One deck carries about 5 kg of optics and electronics inside a plastic tray and joins their earth wires. Positions are x/y in mm, from the middle and the front edge.

- Tray pillars, tops at z 35.5, 4.2 mm screws: -150/95, 150/85, -160/290, 160/290, -160/465, 165/465, 20/205, -70/85, -65/275. The last two set the position.
- M4 posts on top: -20/212, 115/84, 168/185, 80/376, 168/400, -103/66, -145/252, -61/252, -129/145, -77/145.
- M3 threads: 43/240, -3/350, -153/120, -153/170, -140/487, 0/487, 165/487.
- Board standoffs, 4.2 mm: -165/388, -25/388, -165/476, -25/476, -95/476.
- M4 earth studs: 152/450, 45/372, 163/424.
- Passing through: a 14 mm drainpipe at -103/115, a 35 mm square motor with 3 mm corners at 98.4/195, and cables in a 12 mm grommet at 152/105.
- Cables are tied down.
- Room: x ±185, y 50 to 495, but on the right only to x 180.9 beside the tray's screw well at 188/85.
- 3,000 a year.

Steel sheet gives a stiff deck and an earth path in one part. I use 1.5 mm galvanised DX51D, punched and then bent. The deck is 360 x 439 mm, and 12 mm flanges turned up along both sides stiffen it.

Threads in 1.5 mm sheet would be too short, so the holes are sized for pressed-in nuts, studs and standoffs: 5.4 mm for M4 nuts, 4.2 mm for M3 nuts and standoffs, 4 mm for studs.

Two of the nine pillar holes are 4.5 mm and locate the deck on its 4.2 mm screws. The other seven are 5.2 mm and take up the moulded tray's tolerance.

The motor measures 47 mm across its rounded corners, so a 50 mm hole clears it by 1.5 mm. The drainpipe gets 17 mm.

Thirteen small bridges, raised 4 mm in the same punching run, hold the cable ties without extra parts.

The model, in CadQuery:

```python
"""Chassis."""

import math
import cadquery as cq

CLOSE_HOLE, WIDE_HOLE = 4.5, 5.2  # the two close holes locate the deck
PILLARS = [(-150, 95), (150, 85), (-160, 290), (160, 290), (-160, 465), (165, 465), (20, 205), (-70, 85), (-65, 275)]
SHEET = 1.5
DECK = 37
CHASSIS_X, CHASSIS_Y, FLANGE = (-180, 180), (55, 494), 12
REAR_SCREWS = [(-140, 487), (0, 487), (165, 487)]
IGNITER_AT, IGNITER = (20, 295), (70, 100, 30)
MAIN_AT = (-95, 438, DECK + 8 - SHEET)
MAIN_HOLES = [(-70, -50), (70, -50), (-70, 38), (70, 38), (0, 38)]
STUDS = [(152, 450), (45, 372), (163, 424)]
GROMMET_AT = (152, 105)
GROMMET_D = 12
CLINCH = {3: (4.2, 6.3, 1.5), 4: (5.4, 7.9, 2)}  # hole, body and height of the self-clinching nuts
BRIDGE, BRIDGES = (22, 5, 4), {  # for cable ties: x, y and the bundle's direction
    "m1": (140, 395, 90), "m2": (140, 285, 90), "m3": (140, 175, 90), "m4": (66, 470, 0), "d1": (-40, 355, 90), "d2": (-8, 376, 0), "s1": (-30, 285, 90), "p1": (-165, 340, 90), "p2": (-165, 240, 90),
    "l1": (30, 455, 0), "l2": (105, 398, 0), "g1": (30, 410, 0), "g2": (75, 305, 90)}
PARTITION_X = 53
AXIS_Y = 145
FOCAL = 130
OFF_AXIS = 15


def polar(at, r, angle):
    return at[0] + r * math.cos(math.radians(angle)), at[1] + r * math.sin(math.radians(angle))


CAMERA = (PARTITION_X + 2 + FOCAL, AXIS_Y)
GRATING = polar(CAMERA, 100, 180 - 2 * OFF_AXIS)
BASE_POSTS = [(-20, 212), (115, 84), (168, 185), (80, 376), (168, 400)]
CELL_X = -103
DRAIN = (CELL_X, 115)
STANDPIPE = (14, 11, 54)
CHAMBER_POSTS, HOLDER_POSTS = [(CELL_X, 66), (CELL_X - 42, 252), (CELL_X + 42, 252)], [(CELL_X - 26, AXIS_Y), (CELL_X + 26, AXIS_Y)]
DETECTOR_FEET = [(-153, 120), (-153, 170)]


def ears(at, size):
    return [(at[0] + s * (size[0] / 2 - 12), at[1] - s * (size[1] / 2 + 5)) for s in (1, -1)]


SPACERS = BASE_POSTS + CHAMBER_POSTS + HOLDER_POSTS
DECK_M3 = ears(IGNITER_AT, IGNITER) + DETECTOR_FEET + REAR_SCREWS
STANDOFFS = [(MAIN_AT[0] + u, MAIN_AT[1] + v) for u, v in MAIN_HOLES]
DECK_HOLES = {WIDE_HOLE: PILLARS[:-2], CLOSE_HOLE: PILLARS[-2:], STANDPIPE[0] + 3: [DRAIN], CLINCH[3][0]: STANDOFFS + DECK_M3, CLINCH[4][0]: SPACERS, 4: STUDS, GROMMET_D: [GROMMET_AT], 50: [GRATING]}

(x0, x1), (y0, y1), (length, width, rise) = CHASSIS_X, CHASSIS_Y, BRIDGE

# the tray: a deck with a flange bent up on either side
inside = (
    cq.Workplane("XY", origin=(x0 + SHEET, y0, DECK))
    .box(x1 - x0 - 2 * SHEET, y1 - y0, FLANGE, centered=False)
    .edges("|Y and <Z").fillet(SHEET)
)
chassis = (
    cq.Workplane("XY", origin=(x0, y0, DECK - SHEET))
    .box(x1 - x0, y1 - y0, FLANGE + SHEET, centered=False)
    .edges("|Y and <Z").fillet(2 * SHEET)
    .cut(inside)
)

# the bridges, pressed up out of the deck
hump = (
    cq.Workplane("XZ")
    .polyline([(-length / 2, 0), (length / 2, 0), (length / 2 - rise, rise), (rise - length / 2, rise)])
    .close()
    .extrude(width / 2, both=True)
)
humps = [hump.rotate((0, 0, 0), (0, 0, 1), angle).translate((x, y, DECK)) for x, y, angle in BRIDGES.values()]
for bridge in humps:
    chassis = chassis.union(bridge)
for bridge in humps:
    chassis = chassis.cut(bridge.translate((0, 0, -SHEET)))

# the holes in the deck
for d, places in DECK_HOLES.items():
    holes = cq.Workplane("XY", origin=(0, 0, DECK)).pushPoints(places).circle(d / 2).extrude(-SHEET)
    chassis = chassis.cut(holes)

result = chassis
```
